A glowing ring marks the pupil of a robot's eye, and it should look evenly lit and lie flush in the eyeball's surface of 121 mm radius. Measured from the ball's centre along the gaze, it sits in a 45.6 mm bore of the dome with a shoulder at 112 mm, and behind it lies a circuit board with its face at 110 mm and twelve LEDs on a circle about 36 mm across. In its middle stands a black lens tube, 25.8 mm across, whose loose flange, 28.8 mm across and 1.2 mm thick, lies on the board and must be held down; 2,000 sets a year, used indoors.

The ring has to scatter light, so it is moulded in opal acrylic, and its front follows the ball's 121 mm radius. Behind a 2 mm front wall runs a channel 6 mm wide and nearly 8 mm deep, in which the LEDs stand. They are about 9 mm apart, so that depth lets their light overlap before it reaches the front.

A flange 48 mm across and 2 mm thick fills the space between the dome's shoulder and the board. The board's screws clamp it, and the ring needs no glue or screws of its own. The inner wall ends 1.2 mm short of the board and presses on the lens tube's flange, so the same screws hold the tube too. The inner wall is 1.5 mm thick at its end and 1.8 mm at the front, the outer one 1.6 to 1.7 mm. With 45.1 mm at the flange in a 45.6 mm bore, the ring drops in with a gap of 0.25 mm all round, which its draft widens to 0.35 mm at the front.

The model, in CadQuery:

```python
"""Light ring. Flush with the dome; the LEDs stand in its channel."""

import math
import cadquery as cq

EYE_R = 121
RING_R, PUPIL_R = 22.5, 13
LIGHT_Z = 110


def leg(hypotenuse, side):
    return math.sqrt(hypotenuse**2 - side**2)


HOOD_Z = LIGHT_Z + 1.2


def on_ball(r, sphere=EYE_R):
    return r, leg(sphere, r)


ring = (
    cq.Workplane("XZ")
    .moveTo(PUPIL_R + 0.1, HOOD_Z)
    .lineTo(PUPIL_R + 1.6, HOOD_Z)
    .lineTo(*on_ball(PUPIL_R + 1.8, EYE_R - 2))
    .lineTo(*on_ball(RING_R - 1.7, EYE_R - 2))
    .lineTo(RING_R - 1.5, LIGHT_Z)
    .lineTo(RING_R + 1.5, LIGHT_Z)
    .lineTo(RING_R + 1.5, LIGHT_Z + 2)
    .lineTo(RING_R + 0.05, LIGHT_Z + 2)
    .lineTo(*on_ball(RING_R - 0.05))
    .threePointArc(on_ball((RING_R + PUPIL_R) / 2), on_ball(PUPIL_R))
    .close()
    .revolve(360, (0, 0, 0), (0, 1, 0))
)

result = ring
```
